- Keeps a thin landing-gear brace from being flattened where a screw clamps it under a drone's battery bay.
- Brace: round aluminium tube, 16 mm outside, 1.5 mm wall. Its hole is reamed to suit this part, but 9 mm at most, to keep the brace strong.
- Screw: M4, upright through the brace's middle, tightened to about 3 kN; its head is 7.6 mm across.
- The bay's sheet metal rests on top of the brace, and the screw's head bears from below.
- It must stay in the brace while the frame is handled.
- 800 a year.

All the screw's force should pass through this part, so it is exactly as long as the brace is wide, 16 mm: sheet metal and screw head then bear on its ends.

The bore is 4.5 mm, free for M4. The outside is 8.07 mm, for an 8 mm hole; the 0.07 mm of press keeps it in place. A larger outside would cut more from the brace.

The weakest places are the ends, where 0.3 mm chamfers leave a ring from 5.1 to 7.5 mm, or 23 mm². At 3 kN that is 128 MPa, about half of what 6061-T6 stands. It is turned from bar and left bare.

The part in FreeCAD (millimetres):

```python
"""Crush tube. Pressed through a cross brace, it takes the squeeze of the bay's screw."""

import FreeCAD as App
import Part
from FreeCAD import Vector

CLEAR = {3: 3.4, 4: 4.5, 6: 6.6}
BRACE_D = 16
CRUSH_D, CRUSH_PRESS = 8, 0.07


def ring(outside, inside, length, edge=0.0):
    part = Part.makeCylinder(outside / 2, length)
    part = part.cut(Part.makeCylinder(inside / 2, length + 2, Vector(0, 0, -1)))
    if edge:
        part = part.makeChamfer(edge, [e for e in part.Edges if isinstance(e.Curve, Part.Circle)])
    return part


CRUSH_TUBE = (CRUSH_D + CRUSH_PRESS, CLEAR[4], BRACE_D, 0.3)

result = ring(*CRUSH_TUBE)
Part.show(result)
```
